In the base of a small crane on four legs, upright walls tie a lower plate to a deck above it. They surround a slewing drive on three sides.

- Lower plate and deck are flat and 225 mm apart.
- The drive has a radius of 160 mm; the wall's inner face stands 165 mm from its axis.
- The crane's moment of 18 kNm shifts the deck against the lower plate with about 72 kN, which one wall may have to take in its own plane. The direction reverses as the crane slews.
- A bundle of hoses, 90 mm wide and 35 high, crosses the wall at its middle, 165 mm above the lower plate.
- Neighbours leave 140 mm to each side of the middle at the foot and 155 mm at the head. In between, the drive's motor passes the end of one wall: 47 mm above the lower plate it leaves only 127 mm.
- The same wall serves all three sides: 75 a year.

A wall that is pushed to and fro fails first at the ends of its seams, so the outline matters more than the weight. I cut it by laser from 25 mm S355, which leaves any curve free.

The waist is 190 mm long. Towards the plates it flares with R50 into toes 8 mm high, which makes the foot 260 and the head 290 mm long. The low toes are soft, so the force fades out along the seam and doesn't jump in at a square corner.

The hose window is 100 x 65 mm with R25 corners. It leaves two strips 45 mm wide. Each takes 36 kN of shear and bends over half the window's height: 36,000 x 32.5 / 8,440 = 139 MPa, with about 20 MPa more from the wall's own bending. S355 carries that through reversals.

The toe welds remain the place to inspect. The wall is symmetrical from left to right, so either face can point outward.

The model, in build123d:

```python
"""Base wall."""

from functools import cache
from math import dist
from build123d import *

BASE_Z = 440
BASE_T = 25
DECK_Z = 665
BASE_WALL_LS, TOE_H, FLARE_H, FLARE_R = (260, 190, 290), 8, 30, 50  # a wall's foot, waist and head: it flares into a low toe at each end of its seams


def mirrored(*corners):
    """The corners of a right half, and those of its left half."""
    return [*corners, *[(-c[0], *c[1:]) for c in corners[::-1] if c[0]]]


def outline(*corners, on=Plane.XY):
    """A sketch through corners (x, y) or (x, y, radius)."""
    with BuildSketch() as sketch:
        points = [c[:2] for c in corners]
        area = sum(a[0] * b[1] - b[0] * a[1] for a, b in zip(points, points[1:] + points[:1]))
        Polygon(*points[::1 if area > 0 else -1], align=None)
        for r in sorted({c[2] for c in corners if len(c) == 3}):
            fillet([v for v in sketch.vertices() if any(c[2:] == (r,) and dist(c[:2], (v.X, v.Y)) < 1e-4 for c in corners)], r)
    return on * sketch.sketch


def oblong(x0, x1, y0, y1, r=0):
    return outline(*[(x, y, r) if r else (x, y) for x, y in ((x0, y0), (x1, y0), (x1, y1), (x0, y1))])


@cache
def make_base_wall():
    with BuildPart() as part:
        (foot, waist, head), top = [length / 2 for length in BASE_WALL_LS], DECK_Z - BASE_Z
        extrude(outline(*mirrored((foot, 0), (foot, TOE_H), (waist, FLARE_H, FLARE_R), (waist, top - FLARE_H, FLARE_R), (head, top - TOE_H),
                                  (head, top))), BASE_T)
        extrude(oblong(-50, 50, 125, 190, 25), BASE_T, mode=Mode.SUBTRACT)
    return part.part


result = make_base_wall()
```
